A sliding door leaf of 24 kg hangs by one top corner from a ball rail on a bus. A 12.7 mm aluminium plate, 56 mm wide, reaches from the rail to the leaf's aluminium frame. The leaf's weight acts 298 mm to one side of the plate, so the plate twists and the far edge, 640 mm away, sags. Design a stiffener under the plate that keeps the sag below 2 mm. From the rail's centre line, screw heads hang below the plate out to 20 mm, and the back of the frame is at 166, measured 15 mm below the plate. The frame leans 5.4° toward the rail at its top. With the doors shut, a cover leaves 33 mm of height for it. Outdoor air; 80 a year.

Twist decides this part. The leaf's torque is 24 × 9.81 × 0.298 = 70 N m. Over 140 mm the plate alone would turn 0.0115 rad, and the far edge would drop about 7 mm.

A solid bar of 6061-T6, 50 mm wide and 30 mm high, has nearly nine times the plate's torsional stiffness. By itself it turns 0.0013 rad and lets the edge drop less than 1 mm. Even at three times the weight its shear stress is only 20 MPa, which suits a welded joint in this alloy.

The bar is sawn from standard flat stock. It starts 26 mm from the rail's centre line, clear of the screw heads. The other end is sawn at 5.4°, so the underside is nearly 3 mm longer than the top and the end lies flat against the leaning frame for welding.

The model, in FreeCAD:

```python
"""Hanger bar, welded under the hanger, which is the 12.7 mm plate.

x = 0 is the bar's end by the rail, 26 mm from the rail's centre line, and x runs toward the leaf.
z points up, and z = 0 is the bar's mid-height, 15 mm below the plate.
"""

import math

import FreeCAD as App
import Part
from FreeCAD import Vector

HALF_WIDTH, WAIST, SIDE_R = 1062, 1130, 12000


def tan(angle):
    return math.tan(math.radians(angle))


def side_y(z, depth=0.0):
    """Half the body's width at height z, at a depth under the skin's outside."""
    return HALF_WIDTH - SIDE_R + math.sqrt((SIDE_R - depth) ** 2 - (z - WAIST) ** 2)


def side_lean(z):
    return math.degrees(math.asin((z - WAIST) / SIDE_R))


PLATE_T = 6.35
NUT_HEAD = 1.5
CEILING = 2370
PLUG = 90
STILE, LEAF_FACE = (35, 40, 2.5), 2  # the frame's section; its face lies this far under the body's line when shut
LEAF_BACK = LEAF_FACE + STILE[0]
HEADER_Z = CEILING - NUT_HEAD - PLATE_T
RAIL_H, CARRIAGE_T, HANGER_T = 30, 12.7, 12.7
CARRIAGE_Z = HEADER_Z - RAIL_H - CARRIAGE_T
HANGER_Z = CARRIAGE_Z - RAIL_H - HANGER_T
SLIDE_Y = -895
HANGER_BAR, HANGER_ROOT = (50, 30), SLIDE_Y - 26
HANGER_LEAN = side_lean(HANGER_Z - HANGER_BAR[1] / 2)
HANGER_REACH = PLUG + side_y(HANGER_Z - HANGER_BAR[1] / 2, LEAF_BACK + 0.2) + HANGER_ROOT


def make_hanger_bar():  # under the hanger, against the twist of the leaf's weight
    (w, h), slope = HANGER_BAR, tan(HANGER_LEAN) * HANGER_BAR[1] / 2
    corners = [(0, -h / 2), (HANGER_REACH + slope, -h / 2), (HANGER_REACH - slope, h / 2), (0, h / 2)]
    points = [Vector(x, w / 2, z) for x, z in corners]
    face = Part.Face(Part.makePolygon(points + points[:1]))
    return face.extrude(Vector(0, -w, 0))


result = make_hanger_bar()
Part.show(result)
```
